Design the small platform that a pyranometer is screwed to. Datum is the point under the sensor's centre.

The sensor weighs up to 1 kg and has a flat foot. It comes with two M5 screws on a line through the centre, either 46 or 65 mm apart, and both kinds must fit. Its detector is 63.5 mm above its foot and has to come 68.5 mm above the support below.

That support is a flat seat 10 mm wide, running parallel to the line of sensor screws, with its middle 25 mm to one side of the centre. It has two M5 threads, 20 mm either side of the centre and 10.5 mm deep. Nothing may stand up under the sensor's foot. The plate is out in all weathers, and we build 200 a year.

The two heights fix the thickness: 68.5 - 63.5 = 5 mm. In 5052-H32 aluminium that is ample for 10 N held 25 mm off centre, a moment of 0.25 Nm.

A round plate of 80 mm is enough. The outer sensor holes, 65 mm apart, keep 4.75 mm of metal to the edge. All four sensor holes are 5.5 mm, with their edges opened to 7 mm; the neighbouring holes of the two pairs still have 2.5 mm between those edges.

The two screws into the seat are countersunk so that the sensor's foot lies flat over them. Their sinks are 11.2 mm across and end 2.4 mm inside the rim. The disc is laser cut, then drilled and countersunk in a jig, because the holes lie close together and their places set the sensor's centre. It is anodised against the weather.

CAD program (CadQuery, mm):

```python
"""Sensor plate."""

import cadquery as cq

M5 = 5
CLEAR = {M5: 5.5}
SINK = 2.24  # ISO 10642 head, times the thread
COLUMN_T = 30
ARC_T = 10
ARM_T = 15
PLATE_D, PLATE_T = 80, 5
SENSOR_PITCHES = (46, 65)  # the M5 hole pairs of usual pyranometers
SENSOR_HOLE_MOUTH = 7
PLATE_SCREW_PITCH = 40
ARC_X = -COLUMN_T / 2 - ARM_T
PLATE_SCREWS = [(ARC_X + ARC_T / 2, side * PLATE_SCREW_PITCH / 2) for side in (-1, 1)]

plate = (
    cq.Workplane("XY")
    .circle(PLATE_D / 2)
    .extrude(-PLATE_T)
    .pushPoints([(0, side * pitch / 2) for pitch in SENSOR_PITCHES for side in (-1, 1)])
    .cskHole(CLEAR[M5], SENSOR_HOLE_MOUTH, 90)
    .pushPoints(PLATE_SCREWS)
    .cskHole(CLEAR[M5], SINK * M5, 90)
)

result = plate
```
